A folding drone arm is locked by a lever whose cam pulls on a link. The cam needs a hard-wearing seat on the arm's lug.

Datum: the lug's flat face, and the arm's axis; distances out from that axis.

- The lug tapers to 24 mm high at its tip, 53 mm out. Inside 30 mm the face is taken up by the arm's barrel.
- The link, 12 mm wide and 10 high, passes through the face, centred 45 mm out. When the lever is open it swings away outward.
- Until then the link must not slip out.
- The cam is hard-anodised aluminium, 24 mm wide with a 10.4 mm slot, radius 10. Shut, its centre is 14 mm off the face and 45.6 mm out. It presses with 1.1 kN.
- Two M3 screws come through the lug, 34.5 mm out, 8 mm each side of the middle.
- Grit and chemicals, no grease. 800 a year.

Against hard-anodised aluminium I choose phosphor bronze: it runs without grease, resists corrosion, and wears before the cam does. It is milled from bar.

The shut cam leaves 4 mm over the lug, and that is the thickness. It also gives the M3 screws room for up to eight turns of thread, so nothing stands up in the cam's path.

A slot 10.4 mm wide, open at the outer end, lets the link swing in and out. It leaves two prongs of 6.8 mm each. The cam's force on them is 1,100 / 13.6 = 81 N per mm of contact, or roughly 350 MPa at the line, which is why a plain aluminium seat would not do.

Beyond the contact line the face curves up into a lip, 1.35 mm high, with a radius of 10.1 mm to fit the cam. The shut cam lies against it and cannot slide outward, so the link stays home until the lever is open.

The part in CadQuery (millimetres):

```python
"""Cam saddle. X runs along the arm, with the lug's face at X = 14; Y runs out from the arm's axis; Z = 0 is the middle of the height."""

import math
import cadquery as cq


def sin(degrees):
    return math.sin(math.radians(degrees))


def cos(degrees):
    return math.cos(math.radians(degrees))


def polar(radius, *angles):
    return [(radius * cos(a), radius * sin(a)) for a in angles]


def both(points):
    """The points and their mirror images across the first axis."""
    return [(a, side * b) for a, b in points for side in (1, -1)]


def moved(points, by):
    return [(x + by[0], y + by[1]) for x, y in points]


KNUCKLE = 14
LUG_TIP = 53
LUG_HIGH = 24
LINK_PIVOT = (-18, 45)
LINK_WIDE = 12
LINK_SLOT = 10.4
LINK_SEAT = LINK_PIVOT[1] - LINK_WIDE / 2 - 0.05  # floor of the link's slot, level with that of the slot in the arm's lug
SADDLE = 4
SADDLE_FROM = 30.5
SADDLE_LIP = 30
SADDLE_SCREWS = both([(34.5, 8)])
CAM_R = 10
CAM_THROW = 5
PAST_CENTRE = 7


def saddle_outline():
    """The cam lies against its lip, which keeps the link home until the lever is open."""
    face, r = KNUCKLE + SADDLE, CAM_R + 0.1
    foot, middle, lip = moved(polar(r, 180, 180 - SADDLE_LIP / 2, 180 - SADDLE_LIP), (face + r, LINK_PIVOT[1] + CAM_THROW * sin(PAST_CENTRE)))
    return (
        cq.Workplane("XY")
        .moveTo(*foot)
        .threePointArc(middle, lip)
        .lineTo(face, LUG_TIP)
        .lineTo(KNUCKLE, LUG_TIP)
        .lineTo(KNUCKLE, SADDLE_FROM)
        .lineTo(face, SADDLE_FROM)
        .close()
    )


slot = cq.Workplane("XY", origin=(KNUCKLE, LINK_SEAT, 0)).box(
    2 * SADDLE, LUG_TIP, LINK_SLOT, centered=(False, False, True)
)
screws = (
    cq.Workplane("YZ", origin=(KNUCKLE, 0, 0))
    .pushPoints(SADDLE_SCREWS)
    .circle(3 / 2)
    .extrude(SADDLE)
)
saddle = saddle_outline().extrude(LUG_HIGH / 2, both=True).cut(slot).cut(screws)

result = saddle
```
